- Low plate of a contest robot, behind a seated playing disc 200 mm across. It holds two pins that stop the disc, and a disc sensor.
- Datum: the disc's centre; x forward, y to the left. The plate's top face is 9 mm above the table.
- Above it: the drive cover's lip, x -117 to -104, y ±104 mm, M3 at x -112.5, y ±30 and ±90 mm; the side sills' lower edges, inner faces at y ±150 mm.
- Pins: 18 mm across, M3 from below, 109 mm from the centre, 52° either side of straight back.
- Sensor: two M2 screws 12 mm apart, centred at radius 110 mm, 34° to the right of straight back.
- Screws with 10.5 mm heads pass upward at x -77, y ±133 mm.
- Wheel drives drop out aft of x -118, and aft of x -106 where y is 112 to 146 mm.
- Load: the disc presses back with 50 N, low on the pins.
- One a year.

Hardly any height is available, so this is a flat plate with almost nothing below it. I cut it by laser from 3 mm 5052-H32 and countersink the M3 holes from underneath. That keeps 6 mm above the table, or 4.4 mm under the sensor's M2 screw heads. The countersink is 1.7 mm deep; in 2 mm sheet it would leave only 0.3 mm of metal under the head.

The front edge is an arc of 104 mm radius, which stays 4 mm clear of the disc so that only the pins touch it. Behind the disc the plate narrows to 13 mm, where it laps the cover's lip. At each side a wing reaches out under the sill, with its rear edge stepped forward so that the wheel drives can drop past.

Each pin takes 50 / (2 cos 52°) = 41 N. As the disc bears low, this pulls mostly in the plate's own plane. Two 12 mm holes let the 10.5 mm screw heads through.

The model, in OpenSCAD:

```openscad
// Floor plate. x runs forward from 176 mm behind the disc's centre, y to the left.
// The solid's z starts at the plate's underside; the heights SILL_Z and FLOOR_Z are taken from the table.

$fn = 96;

LEFT = 1;
RIGHT = -1;
SIDES = [LEFT, RIGHT];
WALL = 2;
PLATE = 3;
HALF_WIDTH = 152;
POST_Y = HALF_WIDTH - WALL;
SILL_Y = POST_Y + PLATE;
COVER_X = [6, 72];
COVER_HALF = 147;
COVER_LIP_X = 59;
COVER_LIP_HALF = 104;
FLOOR_X = [65, 127];
FLOOR_SCREW_X = 63.5;
FLOOR_SCREW_Y = [30, 90];
ACCESS_HOLE = 12;
DISC_X = 176;
DISC_R = 100;
DISC_ROOM = 4;  // from a seated disc to the floor plate and to the disc sensor
SEAT_PIN_D = 18;
SEAT_PIN_ANGLE = 52;
DISC_SENSOR = [20, 12, 7];
DISC_SENSOR_PITCH = 12;
DISC_SENSOR_ANGLE = 34;
CLEARANCE = [[2, 2.4], [3, 3.4]];
SINK_D = 6.72;  // head of ISO 10642 M3
AXIS_Y = 133;  // lift rods, whose screws pass up through the plate
LIFT_X = 99;
FILLET = 2;
EPS = 0.01;

function span(pair) = pair[1] - pair[0];

// A place on the floor plate, whose own y points at a seated disc's centre.
module behind_disc(angle, side, radius) {
    translate([DISC_X, 0, 0])
        rotate([0, 0, -side * angle - 90])
            translate([0, -radius, 0])
                children();
}

// Rounds the outer corners, then the inner ones.
module fillet(r) {
    offset(r = -r) offset(delta = r)
        offset(r = r) offset(delta = -r)
            children();
}

module outline() {
    difference() {
        fillet(FILLET)
            difference() {
                union() {
                    difference() {
                        translate([FLOOR_X[0], -SILL_Y])
                            square([span(FLOOR_X), 2 * SILL_Y]);
                        // the bulkheads and wheels drop out here
                        translate([COVER_X[0], -COVER_HALF])
                            square([span(COVER_X), 2 * COVER_HALF]);
                    }
                    translate([COVER_LIP_X, -COVER_LIP_HALF])
                        square([span(FLOOR_X), 2 * COVER_LIP_HALF]);
                }
                // clear of the disc
                translate([DISC_X, 0])
                    circle(DISC_R + DISC_ROOM, $fn = 360);
            }
        // the way to the lift rods' screws
        for (s = SIDES)
            translate([LIFT_X, s * AXIS_Y])
                circle(d = ACCESS_HOLE);
    }
}

// Clearance hole, and countersink in the underside, for a screw of size d.
module drill(d, countersunk = false) {
    translate([0, 0, -EPS])
        cylinder(d = lookup(d, CLEARANCE), h = PLATE + 2 * EPS);
    if (countersunk)
        translate([0, 0, -EPS])
            cylinder(r1 = SINK_D / 2 + EPS, r2 = d / 2, h = (SINK_D - d) / 2 + EPS);
}

difference() {
    linear_extrude(PLATE) outline();

    // floor cover
    for (s = SIDES, y = FLOOR_SCREW_Y)
        translate([FLOOR_SCREW_X, s * y, 0])
            drill(3, countersunk = true);

    // seat pins
    for (s = SIDES)
        behind_disc(SEAT_PIN_ANGLE, s, DISC_R + SEAT_PIN_D / 2)
            drill(3, countersunk = true);

    // disc sensor
    behind_disc(DISC_SENSOR_ANGLE, RIGHT, DISC_R + DISC_ROOM + DISC_SENSOR[1] / 2)
        for (s = SIDES)
            translate([s * DISC_SENSOR_PITCH / 2, 0, 0])
                drill(2);
}
```
